Two small servo motors in a robot's forearm each drive a toothed belt. We need the piece that holds such a motor and lets a fitter tension its belt: two per robot, 300 a year.

Datum is the motor's axis on the casting's seat. The motor is 40 square and reaches back from the seat through a window 43 wide. Its pilot is 30 across and 2.5 high. Its 5 thick flange has two plain 4.5 holes at (16.3, 16.3) and (−16.3, −16.3), open only from the motor's side.

The casting has M4 threads at (19, −27) and (−19, 27). The recess round the seat is 54 wide and 52 high, with pockets round those threads out to x = ±28 and y = ±34.

The belt pulls with up to 100 N, within 11° of the x direction. Allow at least 1 mm of adjustment each way.

Since the motor's screws can only come from behind, the plate itself must hold their threads. S235 plate 4.76 thick gives M4 almost seven turns and covers the 2.5 pilot. It is laser cut, tapped and zinc plated.

A 30.3 hole centres the motor. Two ears reach over the casting's threads, with slots 4.5 wide that let the plate slide 1.5 each way along x. The window leaves the motor the same 1.5 on each side. The fitter slides the plate until the belt is tight, then locks two screws.

The outline is 53 x 66 and follows the recess, with an ear at two opposite corners. At either end of the slots its edge just reaches the recess's side. It looks the same after half a turn, so it can't be fitted the wrong way round in its plane.

CAD program (build123d, mm):

```python
"""Motor plate."""

import math
from functools import cache
from typing import NamedTuple
from build123d import *

def top(z, x=0, y=0):
    return Plane((x, y, z), (1, 0, 0), (0, 0, 1))


def polar(r, angle):
    return r * math.cos(math.radians(angle)), r * math.sin(math.radians(angle))


def ring(pcd, count, start=0):
    return [polar(pcd / 2, start + 360 * k / count) for k in range(count)]


def hull(*circles):
    """The outline stretched round circles (x, y, r), listed anticlockwise."""
    if len(circles) == 1:
        x, y, r = circles[0]
        return Face(Wire.make_circle(r, top(0, x, y)))
    ways = [math.atan2(b[1] - a[1], b[0] - a[0]) - math.acos((a[2] - b[2]) / math.dist(a[:2], b[:2])) for a, b in zip(circles, circles[1:] + circles[:1])]
    rim = lambda c, way: (c[0] + c[2] * math.cos(way), c[1] + c[2] * math.sin(way))
    edges = []
    for k, c in enumerate(circles):
        middle = ways[k - 1] + (ways[k] - ways[k - 1]) % math.tau / 2
        edges += [Edge.make_three_point_arc(rim(c, ways[k - 1]), rim(c, middle), rim(c, ways[k])), Edge.make_line(rim(c, ways[k]), rim(circles[(k + 1) % len(circles)], ways[k]))]
    return Face(Wire(edges))


def polygon(*corners):
    """Corners (x, y), or (x, y, r) where they are rounded."""
    points, turns = [Vector(*c[:2]) for c in corners], []
    for k, (corner, p) in enumerate(zip(corners, points)):
        if len(corner) == 2:
            turns.append((p, None, p))
            continue
        a, b = (points[k - 1] - p).normalized(), (points[(k + 1) % len(points)] - p).normalized()
        r, half = corner[2], math.radians(a.get_angle(b)) / 2
        turns.append((p + a * r / math.tan(half), p + (a + b).normalized() * (r / math.sin(half) - r), p + b * r / math.tan(half)))
    edges = []
    for (start, middle, end), after in zip(turns, turns[1:] + turns[:1]):
        edges += [Edge.make_three_point_arc(start, middle, end)] if middle is not None else []
        edges += [Edge.make_line(end, after[0])] if (after[0] - end).length > 1e-6 else []
    return Face(Wire(edges))


def slot(length, d, x=0, y=0):
    return hull((x - length / 2, y, d / 2), (x + length / 2, y, d / 2))


def raised(plane, sketch, height, mode=Mode.ADD):
    """The sketch extruded out of the plane, or into it by a negative height."""
    extrude(plane * sketch, abs(height), dir=plane.z_dir * math.copysign(1, height), mode=mode)


def lathed(plane, *section):
    """A half section of corners (r, z), revolved about the plane's normal."""
    return Solid.revolve(plane.location * Rot(90, 0, 0) * polygon(*section), 360, Axis(plane.origin, plane.z_dir))


PITCH = {3: 0.5, 4: 0.7, 5: 0.8, 6: 1, 8: 1.25, 10: 1.5, 12: 1.75}
CLEAR = {3: 3.4, 4: 4.5, 5: 5.5, 6: 6.6, 8: 9, 12: 14}


class Holes(NamedTuple):
    """Holes that are drilled, reamed or tapped to the depth, and end in the drill's point; sink: a counterbore's diameter and depth; spare: how much deeper than the reamer the drill goes."""
    face: Plane
    at: list
    d: float
    depth: float
    kind: str = "drill"
    sink: tuple = ()
    fine: float = 0
    spare: float = 1

    @property
    def pitch(self):
        return self.fine or PITCH[self.d]

    @property
    def drill(self):
        """The drill's diameter and depth."""
        if self.kind == "tap":
            return round(self.d - self.pitch + 1e-3, 1), self.depth + 3 * self.pitch
        return (round(self.d - 0.2, 1), self.depth + self.spare) if self.kind == "ream" else (self.d, self.depth)

    def places(self, up=0):
        return [self.face.location * Pos(x, y, up) for x, y in self.at]

    def cutters(self):
        r, (core, deep) = self.d / 2, self.drill
        tip = [(0, -deep - 0.3 * core), (core / 2, -deep)] + ([(core / 2, -self.depth), (r, -self.depth)] if core < self.d else [])
        mouth = [(r, -self.sink[1]), (self.sink[0] / 2, -self.sink[1]), (self.sink[0] / 2, 0)] if self.sink else [(r, 0)]
        cutter = lathed(Plane.XY, *tip, *mouth, (0, 0))
        return [at * cutter for at in self.places()]

    def threads(self):
        return [thread(False, self.d, self.pitch, at, self.depth) for at in self.places()] if self.kind == "tap" else []


def thread(male, d, pitch, at, length):
    return {"male": male, "d": d, "pitch": pitch, "from": xyz(at), "to": xyz(at * Pos(0, 0, -length))}


def xyz(at, *point):
    return [round(v, 4) for v in (at * Pos(*point) if point else at).position]


def machine(*features):
    for feature in features:
        add(feature.cutters(), mode=Mode.SUBTRACT, clean=False)


class Servo(NamedTuple):
    """The flange lies on z = 0 and the shaft points up. Stator, brake and encoder follow each other downward."""
    watts: int
    side: float
    flange: float
    stator: float
    brake: float
    length: float
    spigot: float
    pcd: float
    screw: int
    screws: int
    shaft: float
    reach: float
    key: int  # 0: a flat
    grams: int

    @property
    def holes(self):
        return ring(self.pcd, self.screws, 45)

    @property
    def key_length(self):
        return self.reach * 2 // 3

    @property
    def key_place(self):
        return Pos(self.shaft / 2 - 0.6 * self.key, 0, self.reach - 2 - self.key_length / 2)

    @property
    def end_hole(self):
        return Holes(top(self.reach), [(0, 0)], self.key, 2.4 * self.key, "tap")

    @property
    def plug(self):
        """How wide the two sockets on its +y side are, and how far they stand out with their angled plugs on."""
        return (26, 22) if self.side > 100 else (14, 9) if self.side > 50 else (10, 6)

    @property
    def sockets(self):
        return [(0, self.side / 2 + self.plug[1], -z) for z in (self.flange + self.plug[0] / 2 + 4, (self.brake + self.length) / 2)]


WRIST_MOTOR = Servo(80, 40, 5, 46, 70, 88, 30, 46, 4, 2, 8, 25, 0, 600)
EARS = [(19, -27), (-19, 27)]
PLATE_T, SLOT = 4.76, 3
MOTOR_PLATE_HOLES = Holes(top(PLATE_T), WRIST_MOTOR.holes, 4, PLATE_T + 1.5, "tap")


def motor_plate(outline, ears):
    """Its slots tension the belt."""
    with BuildPart() as plate:
        raised(Plane.XY, polygon(*[(x, y, 4) for x, y in outline]), PLATE_T)
        Hole(WRIST_MOTOR.spigot / 2 + 0.15)
        for x, y in ears:
            raised(Plane.XY, slot(SLOT, CLEAR[4], x, y), PLATE_T, Mode.SUBTRACT)
        machine(MOTOR_PLATE_HOLES)
    return plate.part


PLATE_HALF = [(25.5, 24), (-8, 24), (-12, 33), (-26.5, 33)]


@cache
def make_motor_plate():
    return motor_plate(PLATE_HALF + [(-x, -y) for x, y in PLATE_HALF], EARS)


result = make_motor_plate()
```
